The rear cover of a laboratory machine has an opening 160 mm wide and 204 mm high, with 6 mm corners, through which a carbon canister is changed. Design what closes it. On the opening's vertical centre line, M4 threads lie 8 mm above its top edge and 8 mm below its bottom edge, level with the cover's flat outer face. A fan inside draws about 400 l/min, and part of this air should come in here, past the canister. Fingers must be kept out. Solvent vapour and detergent splashes occur, and the user takes the part off with a hexagon key. Quantity: 150 a year.

A flat plate over the opening is enough; hinges would only add parts for a door that is opened now and then. It is laser cut from 1.2 mm aluminium 5052, which weighs about 0.14 kg and doesn't rust if its coating is scratched.

The plate measures 192 × 236 mm and laps the opening by 16 mm all round, so the two screws sit in the middle of the lap. Their holes are 4.8 mm, to make up for errors in the cover.

The air comes in by eleven upright slots, 4 × 60 mm at 12 mm pitch. Together they open 2,600 mm², so even the whole 400 l/min would enter at only about 2.6 m/s. At 4 mm they keep fingers out without a separate grille. The corners have a 6 mm radius, and the cut edges are broken by 0.3 mm, because bare hands hold the plate.

The part in build123d (millimetres):

```python
"""Service door: the carbon canister lifts out of its holder and comes through here.

Drawn lying flat: the origin is the centre of the opening, on the cover's outer face; y runs along the height, and z points out of the machine. DOOR is that centre's place in the whole machine.
"""

from build123d import *

RIGHT = (1, 0, 0)
BACK = (0, 1, 0)
SIDES = (-1, 1)
CUT = Mode.SUBTRACT


def seat(point, normal):
    """A place on a face, its z pointing out of that face."""
    return Location(Plane(point, x_dir=BACK if abs(normal[0]) == 1 else RIGHT, z_dir=normal))


SHEET = 1.2
EDGE_BREAK = 0.3  # brushed onto the cut edges of the outer panels
CLEAR = {3: 3.6, 4: 4.8, 6: 7}  # ISO 273 coarse, for a welded and coated housing
DEPTH = 410
VENT_W, VENT_L, VENT_PITCH = 4, 60, 12
DOOR, DOOR_OPENING, DOOR_LAP = seat((120, DEPTH, 158), BACK), (160, 204), 16
DOOR_VENTS = [Pos(VENT_PITCH * k, 0) for k in range(-5, 6)]
DOOR_SCREWS = [DOOR * Pos(0, s * (DOOR_OPENING[1] + DOOR_LAP) / 2, SHEET) for s in SIDES]


def window(place, w, h, r=1):
    with BuildSketch(Plane(place)) as sketch:
        RectangleRounded(w, h, r)
    return sketch.sketch


def slots(places, length, turn=0, width=VENT_W):
    with BuildSketch(*[Plane(p) for p in places]) as sketch:
        SlotOverall(length, width, rotation=turn)
    return sketch.sketch


def pierce(places, d, reach=5):
    with Locations(*places):
        Hole(d / 2, reach)


def break_edges(sheet, size):
    """Chamfers a sheet's cut edges on both faces. Round holes, here the two for the screws, stay sharp; size 0 leaves the sheet as the laser cuts it."""
    if size:
        cut = {f for f in sheet.faces() if 2 * f.area / sum(e.length for e in f.edges()) < SHEET}
        rims = {e for f in cut for e in f.edges()} & {e for f in sheet.faces() if f not in cut for e in f.edges()}
        chamfer([e for e in sheet.edges() if e in rims and not e.is_closed], size)


edge_break = EDGE_BREAK

with BuildPart() as door:
    extrude(window(Location(), *(side + 2 * DOOR_LAP for side in DOOR_OPENING), 6), SHEET)
    pierce([DOOR.inverse() * p for p in DOOR_SCREWS], CLEAR[4])
    extrude(slots(DOOR_VENTS, VENT_L, 90), 3, both=True, mode=CUT)  # the fan draws air in here, past the canister
    break_edges(door, edge_break)

result = door.part
```
